Inside a panning camera drum, one part carries the camera and the pan motor. It also sets how the motor's pinion meshes. Places are in mm from the pan axis.

- Drum: a flat floor with a 57 diameter seat, and M2.5 threads at (0, ±24) for posts that clamp this part.
- Fixed gear on the axis: 58 teeth, module 0.5, its face 0.5 below the floor. A 20 diameter spring stands on it and rises above the floor.
- Motor, above: 16 diameter, 5 pilot, two M2 threads 11 apart, 0.15 Nm. Its pinion has 18 teeth and turns in a recess of the drum's floor, towards -x. Each gear's teeth are thinned by 0.04.
- Camera, above: two M2 threads at (14, ±7).
- Dry inside. 24 drums a year.

The mesh sets the accuracy. The gears' centres must lie 0.5 x (58 + 18) / 2 = 19 mm apart, so one disc holds both references: its rim in the drum's seat, and a 5.02 mm hole for the motor's pilot.

The rim is 56.9 mm, with 0.1 mm of play. The disc can shift by 0.05 mm, which takes 2 x 0.05 x tan 20° = 0.04 mm of backlash. The thinned teeth give 0.08, so the gears don't bind.

It is turned from 6061, 2 mm thick, and then drilled. A 21.5 mm hole in the middle lets the spring through with 0.75 mm all round.

The M2 screws enter from the gear's side and are countersunk. Those of the camera lie partly over the gear's rim, only 0.5 mm away, where a raised head would catch. The posts clamp the disc through two 2.9 mm holes.

The part in CadQuery (millimetres):

```python
"""Chassis. Carries the camera and the pan motor. Its rim and the motor's pilot set the pan gears' centres."""

import cadquery as cq

CLEAR = {2: 2.4, 2.5: 2.9, 3: 3.4, 4: 4.5, 5: 5.5, 6: 6.6}
PAN_M = 0.5
PAN_GEAR_TEETH = 58
PAN_PINION_TEETH = 18
PAN_CENTRES = PAN_M * (PAN_GEAR_TEETH + PAN_PINION_TEETH) / 2
CHASSIS_D = 57
CHASSIS_PLAY = 0.1
CHASSIS_T = 2
PAN_PILOT = 5
DRUM_POSTS = ((0, 24), (0, -24))
CAMERA_SCREWS, PAN_MOTOR_SCREWS = ((14, 7), (14, -7)), ((0, 5.5), (0, -5.5))


def countersunk(body, face, spots, d):
    """For ISO 10642 heads."""
    return body.faces(face).workplane(origin=(0, 0, 0)).pushPoints(spots).cskHole(CLEAR[d], 2.24 * d, 90)


chassis = (
    cq.Workplane("XY")
    .circle((CHASSIS_D - CHASSIS_PLAY) / 2)
    .extrude(CHASSIS_T)
    .faces("<Z")
    .edges()
    .chamfer(0.3)
)
for spots, d in (([(0, 0)], 21.5), ([(-PAN_CENTRES, 0)], PAN_PILOT + 0.02), (DRUM_POSTS, CLEAR[2.5])):
    chassis = chassis.faces(">Z").workplane(origin=(0, 0, 0)).pushPoints(spots).hole(d)
chassis = countersunk(chassis, "<Z", [*CAMERA_SCREWS, *((x - PAN_CENTRES, y) for x, y in PAN_MOTOR_SCREWS)], 2)

result = chassis
```
